- Lies between a glass window and the threaded metal ring that clamps it in an instrument's cover.
- Glass: toughened disc, 70 mm across, ground edge.
- Ring: its flat face runs from 64 to 72.6 mm diameter, and turns a fifth of a turn while it presses with about 1 kN.
- Round both: the crests of the cover's thread, 73 mm across.
- The view through the window is 56 mm wide and must stay free.
- Metal must not touch the glass, even with the washer pushed to one side.
- Indoors, in a closed head that runs warm; 3,000 a year.

Glass breaks from scratches and hard points, and a ring that turns under load makes both. A smooth, firm film lets the ring slide. Rubber would grip and be dragged round with it.

PET film of 0.5 mm does this. On the ring where the glass meets it, 64 to 70 mm, the pressure is 1,000 N / 631 mm² = 1.6 MPa, which is little for PET.

The outside is 72.5 mm, so the thread's crests centre it within 0.25 mm. Pushed fully aside, it still reaches 1 mm past the glass's edge. The 64 mm bore matches the metal ring and stays clear of the view. A steel-rule die cuts it from film in one stroke.

The part in OpenSCAD (millimetres):

```openscad
// Slip washer.

$fn = 192;

RING_BORE = 64;
SLIP_D = 72.5;
SLIP_T = 0.5;

eps = 0.01;

difference() {
    cylinder(d = SLIP_D, h = SLIP_T);
    translate([0, 0, -eps])
        cylinder(d = RING_BORE, h = SLIP_T + 2 * eps);
}
```
